Design the shaft that carries the outermost of three weeding blades under a robot's boom. Positions run along the shaft from the boom's centreline, positive to the rear.

- Two bearings, 10 mm bore, centred at -10 and +10. Each has a locking ring on its outer side with an M3 set screw, at -19.3 and +19.3.
- Chain sprocket, 10 mm bore, centred at +36, its hub ending at +44.4. A 4 mm cross pin at +41 drives it.
- Blade hub, 10 mm bore, from -42 to -30.5. A 2 mm cross pin at -35.5 is meant to shear at 14 N m when a stone jams the blade.
- The blade lies in front of the hub, from -42 to -46, and is centred on the shaft.
- At that torque the chain pulls 860 N sideways. Speed is 96 rpm.
- Soil, damp weeds and dust. One a year.

At a jam the chain pulls 26 mm outside the rear bearing: 860 N × 26 mm = 22.4 N m. On a 10 mm shaft that is 230 MPa. Stainless 420, hardened and ground, carries it, resists damp soil and keeps its surface under the set screws.

The bar is turned to length, milled and drilled before hardening, then ground to 9.96 mm so that bearings and hubs slide on. It runs from -47 to +46, 93 mm in all, which centres the blade at one end and leaves 3 mm of metal beyond the sprocket's pin hole.

That 4 mm hole lies outside the chain's line, where the pull no longer bends the shaft. The blade's hole is only 2 mm, to suit its shear pin. One flat, 4 mm long, lies under the rear set screw and fixes the shaft endways.

A plain front end would not keep a blade whose pin has sheared: nothing else holds the hub endways, and 16.5 mm of travel would take it off while the shaft still turns. That end therefore has a hole on its axis, 9 mm deep and tapped M5 for 7 mm before hardening. An M5 x 8 screw, set in thread-locker, holds a washer 15 mm wide and 1.2 mm thick against the end, 1 mm clear of the blade. The hole is bottomed flat, which leaves 1.5 mm of metal before the shear pin's hole; a drill's point would leave 0.2 mm.

The part in FreeCAD (millimetres):

```python
"""Outer rotor shaft. z runs to the rear from the middle of its length, which lies at -0.5 from the boom's centreline."""

import FreeCAD as App
import Part
from FreeCAD import Vector

SHAFT_D, SHAFT_PLAY, FLAT, END_BREAK = 10, 0.04, 0.5, 0.5
SHAFT_R = (SHAFT_D - SHAFT_PLAY) / 2
FLAT_L = 4
END_TAP_D, END_TAP_DEEP = 4.2, 9  # flat-bottomed, tapped M5 for 7; its screw and washer keep a blade whose pin has sheared
CROSS_PIN_D = 4  # ISO 8752 spring pins carry the torque of the wheels' hubs and the rotors' sprockets
SHEAR_PIN_D = 2  # each blade's pin shears at 14 N m, twice its share of the drive, before a stone can hurt chain or bearings
HUB_PIN_AT = 6.5
RING_SET = 9.3
SPROCKET_PIN_AT = 5
BOOM_W = 40
BOOM_SLOT = BOOM_W / 4
BLADE_Y = -42
SHAFT_YS = (-47, 46)
BOOM_CHAIN_Y = 36
X = Vector(1, 0, 0)
Z = Vector(0, 0, 1)

length = SHAFT_YS[1] - SHAFT_YS[0]
middle = sum(SHAFT_YS) / 2
flat_z = BOOM_SLOT + RING_SET - middle
pins = [(BLADE_Y + HUB_PIN_AT - middle, SHEAR_PIN_D), (BOOM_CHAIN_Y + SPROCKET_PIN_AT - middle, CROSS_PIN_D)]

shaft = Part.makeCylinder(SHAFT_R, length, Vector(0, 0, -length / 2), Z)
shaft = shaft.makeChamfer(END_BREAK, [e for e in shaft.Edges if isinstance(e.Curve, Part.Circle)])

cuts = [Part.makeBox(SHAFT_D / 2 + FLAT, SHAFT_D, FLAT_L, Vector(SHAFT_D / 2 - FLAT, -SHAFT_D / 2, flat_z - FLAT_L / 2))]
for z, d in pins:
    cuts.append(Part.makeCylinder(d / 2, SHAFT_D, Vector(-SHAFT_D / 2, 0, z), X))
cuts.append(Part.makeCylinder(END_TAP_D / 2, END_TAP_DEEP, Vector(0, 0, -length / 2), Z))  # in the front end

for tool in cuts:
    shaft = shaft.cut(tool)

result = shaft
Part.show(result)
```
